This beam swings up and folds the sheet on a 3,200 mm hand brake. Datum, at rest: bend edge y = 0, sheet underside z = 0, y rearward.

It hangs on a 3 mm pin at (0, -10.7), between the bed's fixed knuckles, 12 mm wide at 25 mm pitch, and leans on a ledge at y = 20, z = -22 to -58. As it swings up, the pin climbs curved slots in those knuckles, of 8 mm radius about (4, -3.8), to (-4, -3.8). A soft strip, 31 x 3 mm, lies on it, rising forward at 30 degrees from (-6.2, -17.8). Its 3.6 mm bead is centred 3.6 mm under it, on a 1.6 mm neck 21 mm up the slope. It pushes the sheet with 4.5 kN over 3 m.

Four handle stubs point down from z = -82 at x = ±322 and ±966, y = 6.75. Their necks are 17 mm thick and 31 mm long, with M8 threads in the end. A 4 mm spring pin crosses each neck from front to rear at z = -74.5. Two may take 260 N each, 350 mm below. Latches turn on M5 screws at x = ±1,525, z = -71. Outdoors; 2,000 a year.

The hinge runs along the whole bend, so each knuckle carries only 4,500 x 25 / 3,000 = 38 N. The beam need not span 3.2 m, and a box of 28 x 36 mm is enough to spread the handles' pull.

It is extruded in 6061. The die makes the box, the pin's bore and the strip's keyhole; notches 13 mm wide are then milled between the knuckles, with 0.5 mm on each side of the fixed ones. The bore is 3.7 mm, so the 3 mm pin still passes along the full length.

The stubs set the box's walls. Each takes 260 x 0.35 = 91 N m and levers between floor and roof, whose middles are 31 mm apart, with about 2.9 kN. Both are therefore 5 mm thick, while the rear wall is 3.5 mm.

A 6 mm stem rises from the box to the knuckles, and an arm reaches forward under the strip. The keyhole has 0.6 mm of play, so the soft bead slides in; a set screw nips each end.

The part in build123d (millimetres):

```python
"""Leaf. The bending beam; its knuckles lie between those of the bed."""

from math import atan2, cos, degrees, radians, sin
from build123d import *

LENGTH = 3200
M3, M5, M6, M8, M10, M16 = 3, 5, 6, 8, 10, 16
CLEARANCE = {M5: 5.5, M6: 6.6, M8: 9, M10: 10.5, M16: 16.5}
KNUCKLE_PITCH, KNUCKLE_PLAY = 25, 0.5
KNUCKLE_COUNT = LENGTH // KNUCKLE_PITCH
KNUCKLE_GAP = KNUCKLE_PITCH / 2 + KNUCKLE_PLAY
KNUCKLE_RADIUS, KNUCKLE_NECK = 3.5, 5.2
LEAF_NOTCH_WIDTH, LEAF_NOTCH_HEIGHT, LEAF_NOTCH_FLOOR = 10, 12, -16.6
HINGE_BORE = 3.7
SLOT_CENTRE, SLOT_RADIUS = (4, -3.8), 8
SLOT_START = 240
LEAF_BOTTOM, LEAF_BOX_TOP, LEAF_DEPTH = -82, -46, 28
LEAF_FRONT = -8  # the leaf's weight hangs just ahead of the pin, and so lays it against the bed
LEAF_REAR = LEAF_FRONT + LEAF_DEPTH
LEAF_WEB, LEAF_WALL, LEAF_CORNER = 5, 3.5, 3
LEAF_DECK = 5  # floor and roof of the box take the stubs' leverage
LEAF_HOLLOW = ((LEAF_FRONT + LEAF_WEB + LEAF_REAR - LEAF_WALL) / 2, (LEAF_BOTTOM + LEAF_BOX_TOP) / 2)
LEAF_STEM, LEAF_SHOULDER, LEAF_NECK = 6, -29, -20.5  # the stem rises from the box to the knuckles
LEAF_VALLEY, LEAF_CHIN, LEAF_ARM = -18.5, -16, 5.5  # the head carries the strip, which reaches in under the bed's knuckles
STRIP_SEAT, STRIP_SEAT_WIDTH, STRIP_SLOPE = (-6.2, -17.8), 29, 150
BEAD_AT, BEAD_DEPTH = 21, 3.6
BEAD_D, BEAD_NECK, BEAD_PLAY = 3.6, 1.6, 0.6  # the bead slides in freely
BEAD_SCREW_X = 1585  # and a set screw nips each end
HANDLE_COUNT, HANDLE_PITCH, HANDLE_Y = 4, 644, LEAF_HOLLOW[0]  # the outer two pass the stand that carries the brake with 30 mm for the fingers
HANDLE_X = [(i - (HANDLE_COUNT - 1) / 2) * HANDLE_PITCH for i in range(HANDLE_COUNT)]
HANDLE_NECK_D = 17
NECK_PIN_AT, NECK_PIN_D = 7.5, 4  # a spring pin keeps the stub from turning in the leaf
LATCH_X, LATCH_Z = 1525, -71
LATCH_HOLE, LATCH_SPOT_D, LATCH_SPOT = 5.2, 11, 2.2
SIDES = (-1, 1)
FROM_BASE = (Align.CENTER, Align.CENTER, Align.MIN)
RIGHT = (1, 0, 0)
FRONT = (0, -1, 0)
REAR = (0, 1, 0)


def step(start, angle, along, aside=0):
    """The point that lies so far along a slanted line, and so far to its left."""
    c, s = cos(radians(angle)), sin(radians(angle))
    return start[0] + along * c - aside * s, start[1] + along * s + aside * c


def on_seat(along, above=0):
    return step(STRIP_SEAT, STRIP_SLOPE, along, -above)


HINGE_PIN = step(SLOT_CENTRE, SLOT_START, SLOT_RADIUS)
BEAD, LEAF_CREST = on_seat(BEAD_AT, -BEAD_DEPTH), on_seat(STRIP_SEAT_WIDTH)


def facing(point, way):
    """A place whose z axis points the given way."""
    return Plane(point, x_dir=REAR if abs(way[0]) == 1 else RIGHT, z_dir=way).location


def outline(*corners):
    """A polygon whose corners with a third number are rounded to that radius."""
    with BuildSketch() as sketch:
        Polygon(*[corner[:2] for corner in corners], align=None)
        for u, v, *radius in corners:
            if radius:
                fillet(sketch.vertices().sort_by_distance((u, v, 0))[0], radius[0])
    return sketch.sketch


def bar_between(a, b, width):
    way = degrees(atan2(b[1] - a[1], b[0] - a[0]))
    return outline(step(a, way, 0, -width / 2), step(b, way, 0, -width / 2), step(b, way, 0, width / 2), step(a, way, 0, width / 2))


def keyhole(play=0):
    """The strip's bead, or its groove, against whose rear wall the set screws press it."""
    mouth, centre = (on_seat(BEAD_AT + play / 2, above) for above in (1, -BEAD_DEPTH))
    with BuildSketch() as sketch:
        add(bar_between(mouth, centre, BEAD_NECK + play))
        with Locations(centre):
            Circle((BEAD_D + play) / 2)
    return sketch.sketch


def leaf_section():
    rise, run, under = sin(radians(STRIP_SLOPE)), cos(radians(STRIP_SLOPE)), on_seat(0, -LEAF_ARM)
    valley = on_seat((LEAF_VALLEY - STRIP_SEAT[1]) / rise)
    chin, throat = (on_seat(along, -LEAF_ARM) for along in ((LEAF_CHIN - under[1]) / rise, (LEAF_FRONT - under[0]) / run))
    front, rear = (HINGE_PIN[0] + side * KNUCKLE_NECK / 2 for side in SIDES)
    back = LEAF_FRONT + LEAF_STEM
    box = [(LEAF_FRONT, LEAF_BOTTOM, LEAF_CORNER), (LEAF_REAR, LEAF_BOTTOM, LEAF_CORNER), (LEAF_REAR, LEAF_BOX_TOP, LEAF_CORNER)]
    stem = [(back, LEAF_BOX_TOP, 1.5), (back, LEAF_SHOULDER, 15), (rear, LEAF_NECK, 6), (rear, HINGE_PIN[1]), (front, HINGE_PIN[1])]
    head = [(front, LEAF_VALLEY, 1), (*valley, 2), (*LEAF_CREST, 0.6), (LEAF_CREST[0], LEAF_CHIN, 4), (*chin, 4), (*throat, 10)]
    with BuildSketch() as section:
        add(outline(*box, *stem, *head))
        with Locations(HINGE_PIN):
            Circle(KNUCKLE_RADIUS)
            Circle(HINGE_BORE / 2, mode=Mode.SUBTRACT)
        add(keyhole(BEAD_PLAY), mode=Mode.SUBTRACT)
        with Locations(LEAF_HOLLOW):
            RectangleRounded(LEAF_DEPTH - LEAF_WEB - LEAF_WALL, LEAF_BOX_TOP - LEAF_BOTTOM - 2 * LEAF_DECK, 1, mode=Mode.SUBTRACT)
    return section.sketch


LEAF_NOTCH = [(HINGE_PIN[0] + side * LEAF_NOTCH_WIDTH / 2, LEAF_NOTCH_FLOOR + z)
              for side, z in ((-1, 0), (1, 0), (1, LEAF_NOTCH_HEIGHT), (-1, LEAF_NOTCH_HEIGHT))]
NECK_PINS = [facing((x, LEAF_FRONT, LEAF_BOTTOM + NECK_PIN_AT), REAR) for x in HANDLE_X]
BEAD_SCREWS = [facing((side * BEAD_SCREW_X, *BEAD), FRONT) for side in SIDES]

with BuildPart() as leaf:
    extrude(Plane.YZ * leaf_section(), LENGTH / 2, both=True)
    notch = extrude(Plane.YZ * outline(*LEAF_NOTCH), KNUCKLE_GAP / 2, both=True, mode=Mode.PRIVATE)
    with GridLocations(KNUCKLE_PITCH, 0, KNUCKLE_COUNT, 1):
        add(notch, mode=Mode.SUBTRACT)
    with Locations(*[(x, HANDLE_Y, LEAF_BOTTOM) for x in HANDLE_X]):
        Hole(HANDLE_NECK_D / 2, LEAF_DECK + 1)
    with Locations(*[(x, HANDLE_Y, LEAF_BOX_TOP) for x in HANDLE_X]):
        Hole(CLEARANCE[M8] / 2, LEAF_DECK + 1)
    with Locations(*NECK_PINS):
        Hole(NECK_PIN_D / 2, LEAF_DEPTH)
    with Locations(*BEAD_SCREWS):
        Cylinder(M3 / 2, BEAD[0] - LEAF_CREST[0], align=FROM_BASE, mode=Mode.SUBTRACT)
    with Locations(*[facing((side * LATCH_X, LEAF_FRONT, LATCH_Z), REAR) for side in SIDES]):
        Cylinder(LATCH_HOLE / 2, LEAF_DEPTH, align=FROM_BASE, mode=Mode.SUBTRACT)
        Cylinder(LATCH_SPOT_D / 2, LATCH_SPOT, align=FROM_BASE, mode=Mode.SUBTRACT)

result = leaf.part
```
